A racing quadcopter needs a roof over its electronics that also carries its recording camera. Dimensions run from the craft's centre, x to the pilot's left and y aft. It rests on four M3 posts at (±16, ±36). On top stands a camera wedge, 21 mm wide, from y = -21.7 to 17.5, held by two 2.5 mm cable ties at y = -17.5 and -4.5. Underneath hangs a video transmitter, 22 mm wide, from y = 27 to 57, with a 6.35 mm threaded socket pointing up at (-7, 50). In the nose a pilot camera tilts up to 40°; its 18.5 mm lens then rises through the roof's level ahead of y = -24. The camera's side clips press up from below at x = ±11 to ±13.2, y = -28 to -23. A hand may press down with 20 N mid-way between the posts. Build 300 a year, for outdoor use.

All the neighbours meet a flat face, so this is a routed plate of 1.6 mm glass-epoxy. It does not conduct, which suits a part lying against a transmitter.

The nose is a fork. Its notch runs back to y = -24 and clears the lens, while the prongs still cover the places where the clips press. The plate is 37 mm wide at the middle, a little wider at the front screws so that their heads bear fully, and 41 mm at the rear ones. A 30 mm tail reaches y = 58 over the transmitter.

Slots at x = ±12.2 hold the ties tight against the wedge's sides; four more tie the transmitter. A 6.5 mm hole passes its socket.

The wedge's slots leave 30.2 mm of width at mid-span. There 20 N gives 20 × 72 / 4 / (30.2 × 1.6² / 6) = 28 MPa, which the laminate bears easily.

The model, in build123d:

```python
"""Upper deck."""

from build123d import *

CORNERS = [(-1, 1), (-1, -1), (1, 1), (1, -1)]  # of the posts: the pilot's rear right, front right, rear left, front left
M3_CLEAR = 3.2
PLATE_T = 1.6
POST_X, POST_Y = 16, 36
DECK_HALF = 18.5
DECK_WIDE = POST_X + 4.5  # half width at the rear posts
FORK = [(6, -24), (13, -39), (14, -41)]  # one side of the notch round the pilot camera
UPPER_TAIL = (15, 58)  # half width and end of the tail that carries the video transmitter
SLOT_W = 2.4
WEDGE_SLOT_X, WEDGE_SLOT_W = 12.2, 3.4
WEDGE_SLOTS = [(-18, 6.5), (-4, 9)]  # y and length
TIE_SLOT_L = 5
VTX = (22, 30, 7)
VTX_TIE_Y = (31, 43)
SMA_HOLE = 6.5
SMA_AT = (-7, 50)


def both_sides(points):
    """The half of an outline at positive x, followed by its mirror image."""
    return [*points, *[(-x, y) for x, y in reversed(points) if x]]


POSTS = [(a * POST_X, b * POST_Y) for a, b in CORNERS]


def rounded_outline(corners):
    """A face from corners (x, y, radius) of the half at positive x, mirrored about x = 0."""
    points = both_sides([c[:2] for c in corners])
    with BuildSketch() as outline:
        Polygon(*points, align=None)
        for x, y, r in corners:
            fillet([v for v in outline.vertices() if abs(abs(v.X) - x) + abs(v.Y - y) < 1e-6], r)
    return outline.sketch


corners = [(*FORK[0], 2), (*FORK[1], 2), (*FORK[2], 1), (DECK_HALF - 0.8, FORK[2][1], 1.5), (DECK_HALF + 0.7, -POST_Y - 1, 3), (DECK_HALF, -POST_Y + 6, 10),
           (DECK_HALF, POST_Y - 14, 10), (DECK_WIDE, POST_Y - 4, 10), (DECK_WIDE, POST_Y + 2.5, 5), (UPPER_TAIL[0], POST_Y + 11.5, 8), (*UPPER_TAIL, 5)]
with BuildPart() as deck:
    with BuildSketch():
        add(rounded_outline(corners))
        with Locations(*POSTS):
            Circle(M3_CLEAR / 2, mode=Mode.SUBTRACT)
        for y, length in WEDGE_SLOTS:
            with Locations((-WEDGE_SLOT_X, y), (WEDGE_SLOT_X, y)):
                SlotOverall(length, WEDGE_SLOT_W, rotation=90, mode=Mode.SUBTRACT)
        with Locations(*[(s * (VTX[0] + SLOT_W) / 2, y) for s in (-1, 1) for y in VTX_TIE_Y]):
            SlotOverall(TIE_SLOT_L, SLOT_W, rotation=90, mode=Mode.SUBTRACT)
        with Locations(SMA_AT):
            Circle(SMA_HOLE / 2, mode=Mode.SUBTRACT)
    extrude(amount=PLATE_T)

result = deck.part
```
